A camera on a drone is screwed down at its base, and this block steadies its top through the accessory shoe. The shoe follows ISO 518: a channel 18.6 mm wide and 2.05 mm high under lips 12.5 mm apart, entered from the rear. A bar passes over it with its underside 6.5 mm above the channel's floor. It stands on two rods that slide in tubes, and they are locked only after this block's screw is tight. The bar has a slot 4.5 mm wide along the lens's direction, 4.5 mm thick under a recess for a screw head, because the camera is moved up to 16 mm fore and aft for balance. The block must follow it and then be locked. In a hard landing the camera's top pushes with up to 20 N in any direction. Sixty are needed a year, for outdoor work.

The block is a T that slides into the shoe before the bar goes on. Its foot is 18 mm wide and 1.95 mm thick, which leaves 0.1 mm under the lips: it goes in by hand and hardly rocks. The neck is 12.2 mm wide and has 0.15 mm a side between the lips. That keeps the camera's top from swaying sideways. Forward the block holds nothing, as the shoe is open behind; there the screw in the camera's base takes the push. The shoe's floor is 92.5 mm above the base, and the screw is 16 mm behind the body's front edge, so it pulls with 20 × 92.5 / 16 = 116 N, which a 1/4 inch screw bears easily.

It is 6.5 mm high, the space to the bar. The bar's rods are still free when the screw is first tightened, so the bar settles on the block, and tightening neither lifts the camera nor presses on it. An M4 thread runs right through. A screw 10 mm long passes 4.5 mm of bar and leaves 5.5 mm in the block, so it stops 1 mm above the shoe's floor. Loosened, it lets the block travel along the slot with the camera. After a move forward, push the block up to the shoe's front end by hand before tightening, as the open shoe does not draw it along.

I mill it from 6061 flat bar, neck first. The length of 18 mm spreads 20 N over both lips, which is little even for a camera's thin shoe. A 0.3 mm chamfer round the foot helps it in.

CAD program (FreeCAD, mm):

```python
"""Shoe block."""

import FreeCAD as App
import Part
from FreeCAD import Vector

LEAD_IN = 0.3

SHOE, SHOE_FOOT_T, SHOE_NECK = (18, 18, 6.5), 1.95, 12.2  # an ISO 518 foot


def make_shoe_block():
    """Its T foot slides into the camera's ISO 518 accessory shoe from behind, and steadies the camera's top. z = 0 is the block's top, under the bar; the shoe's floor is at z = -6.5."""
    length, width, height = SHOE
    neck = Part.makeBox(SHOE_NECK, width, height, Vector(-SHOE_NECK / 2, -width / 2, -height))
    foot = Part.makeBox(length, width, SHOE_FOOT_T, Vector(-length / 2, -width / 2, -height))
    block = neck.fuse(foot).removeSplitter()
    floor_edges = [e for e in block.Edges if abs(e.CenterOfMass.z + height) < 1e-4]
    block = block.makeChamfer(LEAD_IN, floor_edges)
    return block.cut(Part.makeCylinder(4 / 2, height, Vector(0, 0, -height)))


result = make_shoe_block()
Part.show(result)
```
